A vacuum pump's body has a 16 mm side port that needs a closure with a small vent connection in it. The port opens in a vertical flat. From the port's axis the flat runs 29 mm to each side, 20 mm down and 23 mm up. Four M5 threads, 8.5 mm deep, stand round the axis on a rectangle 38 mm wide and 22 mm high. Nothing may stand more than 24.5 mm out from the flat.

The vent connection is an M5 thread on the port's axis. Normally an M5 × 8 button-head screw closes it, with a head 9.5 mm across and 2.75 mm high that should not stand proud. Customers may fit a vent valve instead, with a body up to 11.5 mm across.

Inside is vacuum, 700 Pa or less; outside is room air at 5 to 40 °C. Both joints must be tight and come apart for service. Quantity: 600 a year.

Two seals set this block's depths: one round the port, one under the vent screw. It is milled from 6061-T6, 56 × 35 mm and 10.4 mm thick.

The port is sealed by an 18 × 5 mm O-ring lying in a channel 30.5 mm wide. Pads under the bolts stand 3.9 mm high and meet the flat metal to metal, so they set the squeeze at 22% however hard the bolts are pulled. An 18 mm boss fills the ring and keeps outside air from pushing it into the port. The boss is 3.5 mm high, so it stops 0.4 mm short of the flat and takes no bolt load.

The boss also lengthens the M5 thread. Below the screw's seat there are 5.85 mm of thread; without the boss there would be 2.35 mm.

The vent recess is 12 mm across and 3 mm deep, which hides the screw head. Below it a seat 8.6 mm across and 1.15 mm deep squeezes a 5 × 1.5 mm O-ring by 23%.

The model, in CadQuery:

```python
"""Side block. Z = 0 is the channel's floor, 3.9 mm out from the body's flat; +Z points away from the body, X lies level and the port's axis is at X = Y = 0."""

import cadquery as cq

EDGE = 0.5  # usual chamfer
CLEAR = {2.5: 2.9, 3: 3.4, 4: 4.5, 5: 5.5}
BLOCK_L, BLOCK_W, BLOCK_T, BLOCK_LEG, BLOCK_CHANNEL = 56, 35, 6.5, 3.9, 50
BLOCK_BOLTS = (38, 22)
BLOCK_PAD_W, BLOCK_PAD_GAP, BLOCK_BOSS_D, BLOCK_BOSS_H = 31, 30.5, 18, 3.5
VENT_SINK, VENT_SEAT = (12, 3), (8.6, 4.15)  # across, deep


def bolt_grid(wide, high):
    return [(x * wide / 2, y * high / 2) for x, y in ((1, 1), (-1, 1), (-1, -1), (1, -1))]


BLOCK_AT = bolt_grid(*BLOCK_BOLTS)

block = (
    cq.Workplane("XY", origin=(0, 0, -BLOCK_LEG))
    .box(BLOCK_L, BLOCK_W, BLOCK_LEG + BLOCK_T, centered=(True, True, False))
    .edges("|Z")
    .fillet(2 * EDGE)
    .faces(">Z")
    .edges()
    .chamfer(EDGE)
)

# the channel leaves a pad under each pair of bolts
channel = cq.Workplane("XY").rect(BLOCK_PAD_GAP, BLOCK_W).extrude(-BLOCK_LEG)
channel_sides = (
    cq.Workplane("XY")
    .rarray(1, BLOCK_PAD_W + BLOCK_W, 1, 2)
    .rect(BLOCK_CHANNEL, BLOCK_W)
    .extrude(-BLOCK_LEG)
    .edges("|Z")
    .fillet((BLOCK_W - BLOCK_PAD_W) / 2)
)
block = block.cut(channel).cut(channel_sides)

boss = cq.Workplane("XY").circle(BLOCK_BOSS_D / 2).extrude(-BLOCK_BOSS_H)  # carries the seal
block = block.union(boss)

for d, deep in (VENT_SINK, VENT_SEAT):
    block = block.faces(">Z").workplane(origin=(0, 0, 0)).cboreHole(5, d, deep)

result = (
    block.faces(">Z")
    .workplane(origin=(0, 0, 0))
    .pushPoints(BLOCK_AT)
    .hole(CLEAR[5])
)
```
